Design one hand knob for three places on a bench syringe pump, 2,400 a year, to be used with gloves and wiped with 70% ethanol. Two sit on spring-loaded clamp posts, directly on a flat clamp plate from which a 5.04 mm steel spigot rises 8 mm, and are lifted with about 30 N and swung round; the third is turned to tighten a screw with the same size of spigot, and bears on a flat aluminium face round a 4.3 mm hole with up to 385 N. That third axis passes 14.5 mm above the top of a fixed block when the pusher runs back, and the knob must clear it.

Lifting asks for an edge to pull on, and turning asks for grip. The head is 20 mm across and 8 mm high, with a diamond knurl for gloved fingers. Below it, a 12 mm neck holds the head 5.5 mm off the plate, so fingertips fit under a rim almost 4 mm wide. With a radius of 10 mm, the knob passes the fixed block by 4.5 mm.

The neck's end is also the bearing face for the screw. It has π / 4 × (12² − 5²) = 93 mm², so 385 N presses on the aluminium with about 4 MPa.

The 5 mm bore is reamed 8.5 mm deep, half a millimetre more than the spigot, so the knob always seats on its face before the spigot bottoms. The 0.04 mm interference holds it without a cross pin or set screw, and the top stays closed and easy to wipe. The knob is turned from aluminium bar in one shape for all three places, then anodised.

CAD program (CadQuery, mm):

```python
"""Knurled knob."""

import cadquery as cq

KNOB_D, KNOB_H, NECK_D, NECK_H, SPIGOT_D, SPIGOT_L = 20, 8, 12, 5.5, 5, 8
KNOB_EDGE, KNURL_TEETH, KNURL_ROWS, KNURL_DEPTH, DIAMOND = 0.8, 42, 5, 0.25, (1.4, 2)


def ream(body, d, depth):
    """A stepped hole that goes up from the bottom of the neck."""
    body = body.cut(cq.Workplane("XY").circle(d / 2).extrude(depth))
    return body.cut(cq.Workplane("XY").circle((d - 0.2) / 2).extrude(depth + 1))


def face(*points):
    return cq.Face.makeFromWires(cq.Wire.makePolygon([cq.Vector(*p) for p in points], close=True))


root, (width, height) = KNOB_D / 2 - KNURL_DEPTH, DIAMOND
x = root - 0.05
base = [(x, width / 2, 0), (x, 0, height / 2), (x, -width / 2, 0), (x, 0, -height / 2)]
tip = (KNOB_D / 2, 0, 0)
sides = [face(base[i], base[(i + 1) % 4], tip) for i in range(4)]
diamond = cq.Solid.makeSolid(cq.Shell.makeShell([face(*base)] + sides))

knob = (
    cq.Workplane("XY", origin=(0, 0, NECK_H))
    .circle(root)
    .extrude(KNOB_H)
    .edges("%CIRCLE")
    .chamfer(KNOB_EDGE - KNURL_DEPTH)
)
for k in range(KNURL_ROWS):  # rolled diamond knurl
    z = NECK_H + KNOB_H / 2 + (k - KNURL_ROWS // 2) * (height / 2 + 0.1)
    row = (
        cq.Workplane("XY", origin=(0, 0, z))
        .polarArray(0, 180 * k / KNURL_TEETH, 360, KNURL_TEETH)
        .eachpoint(lambda loc: diamond.moved(loc), useLocalCoordinates=True)
    )
    knob = knob.union(row)
knob = knob.union(cq.Workplane("XY").circle(NECK_D / 2).extrude(NECK_H))
knob = ream(knob, SPIGOT_D, SPIGOT_L + 0.5)

result = knob
```
